- Outer half and hub of a toy robot's drive wheel. It passes 0.07 N m to the tyre and carries 2.4 N, plus knocks from falls.
- Axial positions run outward from the robot's middle plane.
- Drive stub, from 30.2 to 38 mm: 6 mm diameter and flats 4.5 mm apart at its root, both thinning by 0.6° a side toward its end, with a pilot hole there for a 2 mm screw. The wheel must not rattle on it.
- Tyre: bead radius 31.2 mm, between faces at 33.1 and 38.7 mm. Beyond radius 32.6 mm the rubber is full width, out to 40.1 mm. The bead has six keyways, 2.5 mm wide and 0.85 mm deep, every 60° from 0°. It must not creep round.
- Inner disc: meets this part at 34.7 mm, with three 2 mm screws on radius 22 mm at 60°, 180° and 300°, and at the rim's end at 33.1 mm. Its collar, 29.75 mm in radius, enters the rim as far as 34.7 mm, and the hub passes through its 9.6 mm hole.
- Decorative trim: 2.2 mm pegs on radius 15 mm at 0°, 120° and 240°. Two legs 3 mm wide, 5.6 to 6.7 mm from the axis at 90° and 270°, hook under an edge at 34.8 mm.
- Needed: 200,000 a year.

A balancing robot feels any play at the wheel, so the hub's bore and flats are moulded 0.06 mm tight on the stub. The centre screw pulls a 1.3 mm floor against the stub's end.

The disc is ABS, injection moulded, with a 1.6 mm domed face that falls from 41.5 mm at the hub to 40.1 mm at the edge. Six ribs, 1.1 mm thick, join hub and rim; they are thinner than the face to limit sink marks.

The rim seats the tyre's bead, and a 1.4 mm flange holds its outer side. Six keys, 2.4 mm wide and 0.8 mm high, stop the tyre creeping: 0.07 N m at 31.6 mm is only 2.2 N among them.

Three posts take the inner disc's screws. The trim's pegs have 2.35 mm holes, and its legs pass through two walled windows whose lower edges are the catches.

The part in CadQuery (millimetres):

```python
"""Wheel disc."""

import math
import cadquery as cq

DRAFT = 1
RIB_DRAFT = 0.6
WALL = 1.6
THIN = 1.3  # walls of small and hidden mouldings
GAP = 0.15  # play of the trim's pegs in their holes, over the diameter
LEAD_IN = 0.3
PILOT_D = 1.6
CLEAR_D = 2.3
BOSS_D = 4
WELL_D = 4.6
PEG_D = 2.2
SCREW_FLOOR = 1.3  # under a screw's head
TYRE_X = (31.7, 40.1)
DISC_R = 32.6
DISC_CROWN_X = 41.5
HUB_X = 45.7
HUB_LOBE_R = 8.6
RIM_R = 31.2
FLANGE = 1.4
TYRE_KEYS = (6, 2.4, 0.8)  # count, width, height
INNER_WEB_X = 33.4
WHEEL_SCREW_R = 22
TRIM_PEG_R = 15
TRIM_HOOK = (1.5, 5.6, 6.7, 0.5)  # half width, inner and outer face, the barb's overlap
TRIM_CATCH_X = 34.8
STUB = (6, 4.5, 30.2, 38)  # diameter, across its flats, from, to
STUB_PRESS = 0.06  # the wheel's hub is this much tight on the stub and on its flats


def tan(degrees):
    return math.tan(math.radians(degrees))


def turned(profile, plane="YZ"):
    """A profile of (radius, height), revolved about the wheel's axis."""
    return cq.Workplane(plane).polyline(profile).close().revolve(360, (0, 0), (0, 1))


def block(length, width, z0, z1, draft):
    """A rectangle at z0, drawn to z1 and narrowing by the draft on the way (widening, if that is negative)."""
    by = 2 * abs(z1 - z0) * tan(draft)
    return (
        cq.Workplane("XY", origin=(0, 0, z0))
        .rect(length, width)
        .workplane(offset=z1 - z0)
        .rect(length - by, width - by)
        .loft(ruled=True)
    )


def rod(z0, z1, diameter, draft=0):
    """A round boss or hole of that diameter at z0, narrowing by the draft toward z1."""
    r = diameter / 2
    return turned([(0, z0), (r, z0), (r - abs(z1 - z0) * tan(draft), z1), (0, z1)])


def dome_x(r):
    """The wheel disc's outer face at that radius."""
    return DISC_CROWN_X - (DISC_CROWN_X - TYRE_X[1]) * max(r - HUB_LOBE_R - 0.5, 0) / (DISC_R - HUB_LOBE_R - 0.5)


def spoke_places(r, start=0):
    angles = [math.radians(start + 120 * k) for k in range(3)]
    return [(r * math.cos(a), r * math.sin(a), 0) for a in angles]


def hook_windows(grow=0, top=HUB_X):
    """The trim's hooks pass through them and catch under their walls."""
    half, inside, outside, _ = TRIM_HOOK
    low, high = inside - 0.7, outside + 0.1
    window = block(2 * (half + 0.3 + grow), high - low + 2 * grow, TRIM_CATCH_X, top, -RIB_DRAFT)
    window = window.translate((0, (low + high) / 2, 0))
    return window.union(window.mirror("XZ"))


inner, outer = TYRE_X
flat, rim, web = HUB_LOBE_R + 0.5, RIM_R - FLANGE, INNER_WEB_X + THIN
profile = [
    (0, STUB[2]),
    (4.6, STUB[2]),
    (4.75, DISC_CROWN_X - WALL),
    (flat, DISC_CROWN_X - WALL),
    (rim, dome_x(rim) - WALL),
    (rim + 0.1, inner + FLANGE),
    (RIM_R - 0.08, inner + FLANGE),
    (RIM_R, outer - FLANGE),
    (DISC_R, outer - FLANGE),
    (DISC_R, outer),
    (flat, DISC_CROWN_X),
    (0, DISC_CROWN_X),
]
disc = (
    turned(profile, "XZ")
    .edges(cq.selectors.RadiusNthSelector(-1))
    .edges(">Z")
    .fillet(0.4)
    .rotate((0, 0, 0), (0, 0, 1), 45)  # the seam lies clear of the ribs and holes
)

# keys for the tyre
count, width, high = TYRE_KEYS
key = block(high + 1, width, outer - FLANGE, inner + FLANGE, RIB_DRAFT).translate((RIM_R + (high - 1) / 2, 0, 0))
for k in range(count):
    disc = disc.union(key.rotate((0, 0, 0), (0, 0, 1), 360 * k / count))

# ribs, up into the dome
rib_top = dome_x(rim) - 0.8
rib = block(rim + 0.6 - 4, 1.1, rib_top, web + 1.2, RIB_DRAFT).translate(((rim + 0.6 + 4) / 2, 0, 0))
rib = rib.union(
    cq.Workplane("XZ")
    .polyline([(4, rib_top), (rim, rib_top), (flat, DISC_CROWN_X - 0.8), (4, DISC_CROWN_X - 0.8)])
    .close()
    .extrude(0.55, both=True)
)
for k in range(6):
    disc = disc.union(rib.rotate((0, 0, 0), (0, 0, 1), 30 + 60 * k))

# bosses for the screws and the trim's pegs, and walls around the hook windows
screw_boss = rod(web, dome_x(WHEEL_SCREW_R) - 0.8, BOSS_D, -DRAFT)
for at in spoke_places(WHEEL_SCREW_R, 60):
    disc = disc.union(screw_boss.translate(at))
peg_boss = rod(STUB[3] - 0.5, dome_x(TRIM_PEG_R) - 0.8, PEG_D + 2.2)
for at in spoke_places(TRIM_PEG_R):
    disc = disc.union(peg_boss.translate(at))
disc = disc.union(hook_windows(1.1, DISC_CROWN_X - 0.8))
disc = disc.cut(hook_windows())

# the socket for the wheel's stub with its two flats, thinning toward its end
stub_d, stub_flats = STUB[0] - STUB_PRESS, STUB[1] - STUB_PRESS
stub = rod(STUB[2], STUB[3], stub_d, RIB_DRAFT).intersect(
    block(2 * stub_d, stub_flats, STUB[2], STUB[3], RIB_DRAFT)
)
disc = disc.cut(stub)
mouth = disc.faces("<Z").val().innerWires()[0]
disc = disc.newObject(mouth.Edges()).chamfer(LEAD_IN)

# a clearance hole through the hub's floor, and the well for the screw's head behind it
disc = disc.cut(rod(STUB[3] - 0.5, STUB[3] + SCREW_FLOOR + 0.5, CLEAR_D))
disc = disc.cut(rod(STUB[3] + SCREW_FLOOR, HUB_X, WELL_D - 0.3, -RIB_DRAFT))

# pilot holes with a lead-in
pilot_r, depth = (PILOT_D + 0.08) / 2, 5.2
pilot = turned(
    [
        (0, web - 1),
        (pilot_r + LEAD_IN, web - 1),
        (pilot_r + LEAD_IN, web),
        (pilot_r, web + LEAD_IN),
        (pilot_r - depth * tan(RIB_DRAFT), web + depth),
        (0, web + depth),
    ]
)
for at in spoke_places(WHEEL_SCREW_R, 60):
    disc = disc.cut(pilot.translate(at))

# holes for the trim's pegs
peg_hole = rod(web, HUB_X, PEG_D + GAP)
for at in spoke_places(TRIM_PEG_R):
    disc = disc.cut(peg_hole.translate(at))

result = disc
```
